Sheets of this part are stacked to make the stator of a very small outrunner motor. The motor sells on price, so cheap material counts for more than the last few per cent of efficiency.

Sizes in mm, from the shaft's axis:
- The stack is about 2.5 tall and sits on a tube of 3.8 diameter with a flat 1.8 from the axis. It is bonded there and must not turn.
- Twelve magnets run round it, their inner faces on an 8.3 diameter.
- Three phases. Each coil has 11 turns of 0.15 wire, wound by needle through the slot openings.
- An epoxy coat of 0.08 covers slots and ends before winding.
- The field alternates at about 2.9 kHz under full load.
- 1,400,000 sheets a year.

At 1.4 million sheets a year only a progressive die makes sense. Standard M270-35A strip, 0.35 mm thick, keeps the material cheap: seven sheets make 2.45 mm. Thinner strip would lose less at 2.9 kHz, but needs more sheets and strokes.

- The outside is 8.0 mm, for a 0.15 mm air gap.
- Nine teeth against twelve magnets repeat three times round the circle, so the sideways pulls cancel.
- Teeth are 0.8 mm wide. The yoke behind them is 0.53 mm, more than half a tooth, because a tooth's flux splits both ways there.
- Slot openings are 0.6 mm. After coating, 0.44 mm is left for the wire.
- Slot corners have a 0.175 mm radius, which spares the punches and helps the epoxy cover.
- The bore is 3.83 mm with a matching flat: 0.03 mm of play for the adhesive, and no way to turn.

CAD program (build123d, mm):

```python
"""Lamination."""

from math import cos, radians, sin
from build123d import *

TUBE_D = 3.8
TUBE_FLAT = 1.8  # lines up the laminations, and clocks the stator to the leads' way out
STATOR_D = 8
YOKE_D = 4.9
LAM_T = 0.35
TEETH, TOOTH_W, SHOE_T, SLOT_OPENING = 9, 0.8, 0.4, 0.6
BOND = 0.03


def polar(radius, angle):
    return radius * cos(radians(angle)), radius * sin(radians(angle))


def stator_slot(coat):
    """One slot between two teeth, about +x, inside a coat of that thickness."""
    with BuildSketch() as slot:
        Circle(STATOR_D / 2 - SHOE_T - coat)
        Circle(YOKE_D / 2 + coat, mode=Mode.SUBTRACT)
        apex = (TOOTH_W / 2 + coat) / sin(radians(180 / TEETH))
        Polygon((apex, 0), *[Vector(apex, 0) + Vector(polar(STATOR_D, side * 180 / TEETH)) for side in (-1, 1)], align=None, mode=Mode.INTERSECT)
        fillet(slot.vertices(), LAM_T / 2 - coat)
        with Locations((STATOR_D / 2, 0)):
            Rectangle(4 * SHOE_T, SLOT_OPENING - 2 * coat)
    return slot.sketch


def stator_star(outside, coat=0.0):
    with BuildSketch() as star:
        Circle(outside / 2)
        with PolarLocations(0, TEETH):
            add(stator_slot(coat), mode=Mode.SUBTRACT)
    return star.sketch


with BuildSketch() as bore:
    Circle((TUBE_D + BOND) / 2)
    with Locations((-TUBE_FLAT - BOND / 2 - 0.5, 0)):
        Rectangle(1, TUBE_D, mode=Mode.SUBTRACT)
with BuildPart() as lamination:
    with BuildSketch():
        add(stator_star(STATOR_D))
        add(bore.sketch, mode=Mode.SUBTRACT)
    extrude(amount=LAM_T)

result = lamination.part
```
